This wall parts two bays of a power shelf, in which hot-swap rectifiers 73.5 wide, 40 high and 520 long stand at 77.5 mm pitch. With y from the shelf's front edge and z from its underside, the units stand at z 2.3 on a floor whose top is at 1.2, raised to 2.3 from y 40 to 82 and again every 100 mm up to 482. In each bay a ramp at y 8 to 15 lifts an entering unit to that height. Under the wall the floor has two slots, 8.4 long and 1.2 wide, with their middles at y 11 and 510. The lid's underside is at z 45, with ribs down to 43, and its M3 screws come down 6.5 mm left of the wall at y 11 and every 100 mm to 611. A 3 mm deep plastic cap covers the wall's front edge. From the right, a unit's sprung catch, 18 high and standing 3 mm out of the unit, must be held at z 22.3, y 13 to 24, against 50 N. Behind y 520, sockets and wires rise to z 32. The air is dry; 60,000 are needed a year.

The wall must guide, latch and tie floor to lid within a 4 mm gap between units. I stamp it from 1 mm galvanised steel in a progressive die. That leaves 1.5 mm on each side, so guides embossed 1.2 mm high leave 0.3 mm of play.

- The catch enters a 14 x 20 window. The 9 mm strip in front of it sees 50 x 20 / 4 / (9²/6) = 19 MPa.
- Six feet, 10 mm wide, land between the raised parts of the floor for spot welding. Two 8 mm tenons set the wall in floor slots.
- Seven top tabs carry drawn collars tapped M3, which give 2 mm of thread in 1 mm sheet. They are offset from the feet, so a weld gun can come straight down.
- Behind y 520 only a tail above z 33 goes on, clear of the wires, to reach the last lid screw.

The part in CadQuery (millimetres):

```python
"""Divider."""

import cadquery as cq

HEIGHT = 46
T, TRAY_T = 1, 1.2  # sheet; bends have an inside radius of one thickness
WALL_TOP = HEIGHT - T
ROWS = [11 + 100 * i for i in range(7)]  # the lid's screws
RIBS = [y + 50 for y in ROWS[:-1]]
FLOOR_RIB = 1.1
COLLAR_H = 1  # drawn and tapped M3, for the lid's screws
UNIT_W, UNIT_H, UNIT_L = 73.5, 40, 520  # Open Rack V3 rectifier
UNIT_Z = TRAY_T + FLOOR_RIB
MID, PITCH, PLAY = UNIT_Z + UNIT_H / 2, 77.5, 0.3
WEB_Y, WEB_Z, TAIL_Z = 3, (3.5, 42.7), 33
TAB_W, TAB_L, COLLAR_X = 10, 11.5, 6.5
FEET = [24, *[y + 32 for y in RIBS[:-1]]]  # behind the ramps and behind each floor rib, and clear of the top tabs for the weld gun
TENON_L, TENON_Y = 8, (ROWS[0], UNIT_L - 10)  # set the walls in slots of the floor
GUIDE_Y, GUIDE_L, GUIDE_W = (118, 275, 432), 145, 5
GUIDE_H = (PITCH - UNIT_W - T) / 2 - PLAY
GUIDES = [(-1, MID + 9), (1, MID - 9)]  # (side, height)
LEAF_T = 0.6
LEAF_W = 12
LEAF_R = 2.4
CATCH_Y = (13, 15, 24)
CATCH_W = LEAF_W + 2 * (LEAF_R + LEAF_T)
SEAT_Y, SEAT_W = (CATCH_Y[0] - 1, CATCH_Y[2] + 2), CATCH_W + 2


def about(middle, size):
    return middle - size / 2, middle + size / 2


def block(x, y, z):
    """A box between three pairs of limits."""
    return cq.Workplane("XY", origin=(x[0], y[0], z[0])).box(
        x[1] - x[0], y[1] - y[0], z[1] - z[0], centered=False
    )


def folded(y, z, way):
    """A tab bent off the web, up (1) or down (-1) to its outer face at z."""
    bend = T / 2 - 2 * T
    return (
        cq.Workplane("XZ", origin=(0, y + TAB_W / 2, 0))
        .moveTo(T / 2, TAIL_Z)
        .lineTo(T / 2, z - way * 2 * T)
        .tangentArcPoint((bend, z), relative=False)
        .lineTo(-TAB_L, z)
        .lineTo(-TAB_L, z - way * T)
        .lineTo(bend, z - way * T)
        .tangentArcPoint((-T / 2, z - way * 2 * T), relative=False)
        .lineTo(-T / 2, TAIL_Z)
        .close()
        .extrude(TAB_W)
    )


def pad(side, y, z):
    """The body of an emboss: a round-ended top on walls of 45 degrees."""
    return (
        cq.Workplane(cq.Plane(origin=(side * T / 2, y, z), xDir=(0, 1, 0), normal=(side, 0, 0)))
        .slot2D(GUIDE_L + 2 * GUIDE_H, GUIDE_W + 2 * GUIDE_H)
        .extrude(GUIDE_H, taper=45)
    )


# The web, with its tabs and its tenons
web = about(0, T)
divider = block(web, (WEB_Y, UNIT_L), WEB_Z)
for y in ROWS:
    divider = divider.union(folded(y, WALL_TOP, 1))
for y in FEET:
    divider = divider.union(folded(y, TRAY_T, -1))
for y in TENON_Y:
    divider = divider.union(block(web, about(y, TENON_L), (0.2, WEB_Z[0])))

divider = divider.cut(block(web, SEAT_Y, about(MID, SEAT_W)))
divider = divider.union(block(web, (UNIT_L, ROWS[-1] + TAB_W / 2), (TAIL_Z, WEB_Z[1])))  # tail over the sockets and wires

# Guide ribs, embossed from the other side
for side, z in GUIDES:
    for y in GUIDE_Y:
        form = pad(side, y, z)
        divider = divider.union(form).cut(form.translate((-side * T, 0, 0)))

# Collars under the top tabs
screws = [(-COLLAR_X, y) for y in ROWS]
divider = divider.union(
    cq.Workplane("XY", origin=(0, 0, WALL_TOP - T - COLLAR_H))
    .pushPoints(screws)
    .circle((3 + T) / 2)
    .extrude(COLLAR_H)
)
divider = (
    divider.copyWorkplane(cq.Workplane("XY", origin=(0, 0, WALL_TOP)))
    .pushPoints(screws)
    .hole(3, T + COLLAR_H + 0.1)
)

result = divider
```
